Spilled water and ethanol must not get into the controls of a laboratory instrument, and the user must still read the display and feel the keys through gloves. The cover for them is glued to a flat face that runs from x -22 to 133 and at most 39 above and 38 below its datum, narrowing to 35 above and 18 below at x 131, over a display of 99 × 11 at (45, 14), two lamps near x 113, five keys of 12.5 at x -1, 15, 35, 57 and 81 and one of 16.5 at x 107, all at y -9.5. Key tops stand 0.3 proud of the face and travel 0.3 mm, and round each key a ring 3 wide is free of glue; 2,000 covers are needed a year.

One unbroken sheet leaves no edge near a key for liquid to creep under, so display, lamps and keys all lie behind the same clear film. PET 0.3 mm thick is clear, stands water and ethanol, and bends over the glue-free rings.

Over each key I form a pillow 0.5 mm high with sloping flanks. It marks the key for a gloved finger. Its inside lies 0.2 mm above the key's top, so a film that shrinks or is glued a little low does not hold a switch down.

The pillows are shallow enough to be formed warm over a plate. The outline is routed afterwards: 152 mm long, up to 72 high, narrowing to 42 at the right, with 3 mm corners that do not lift easily. The lower arc ends at (131, -17). If it ended 2 mm lower, the lower right corner would hang about 0.7 mm over the edge of the flat face, where no glue holds it and a cloth can catch it. Here it lies 1 mm inside the edge, and 2.4 mm of glue remain below the free ring of the largest key.

CAD program (OpenSCAD, mm):

```openscad
// Panel film. Unbroken over display, lamps and keys, with a pillow embossed over each key.

$fn = 96;

keys = [for (x = [-1, 15, 35, 57, 81, 107]) [x, -9.5]];
key_d = 12.5;
start_d = 16.5;
film_t = 0.3;
dome_h = 0.5;
key_sizes = [key_d, key_d, key_d, key_d, key_d, start_d];
corner_r = 3;
eps = 0.01;

// Centre of the circle through three points
function arc_centre(a, b, c) =
    let (
        d = 2 * (a.x * (b.y - c.y) + b.x * (c.y - a.y) + c.x * (a.y - b.y)),
        aa = a * a,
        bb = b * b,
        cc = c * c
    )
    [(aa * (b.y - c.y) + bb * (c.y - a.y) + cc * (a.y - b.y)) / d,
     (aa * (c.x - b.x) + bb * (a.x - c.x) + cc * (b.x - a.x)) / d];

// Points of the arc from a through b to c
function arc_points(a, b, c, n = 64) =
    let (
        m = arc_centre(a, b, c),
        r = norm(a - m),
        start = atan2(a.y - m.y, a.x - m.x),
        end = atan2(c.y - m.y, c.x - m.x)
    )
    [for (i = [0:n])
        let (t = start + (end - start) * i / n)
        m + r * [cos(t), sin(t)]];

module film_outline() {
    offset(r = corner_r)
        offset(delta = -corner_r)
            polygon(concat(
                // ends high enough to keep the lower right corner on the flat face
                arc_points([-21, -36], [55, -33], [131, -17]),
                arc_points([131, 25], [55, 34], [-21, 35])
            ));
}

// Cones on a short foot that reaches eps below z
module pillows(z) {
    for (i = [0:len(keys) - 1]) {
        r = key_sizes[i] / 2;
        translate([keys[i].x, keys[i].y, z])
            rotate_extrude()
                polygon([
                    [0, -eps],
                    [r, -eps],
                    [r, 0],
                    [r - dome_h, dome_h],
                    [0, dome_h]
                ]);
    }
}

difference() {
    union() {
        linear_extrude(film_t) film_outline();
        pillows(film_t);
    }
    pillows(0);
}
```
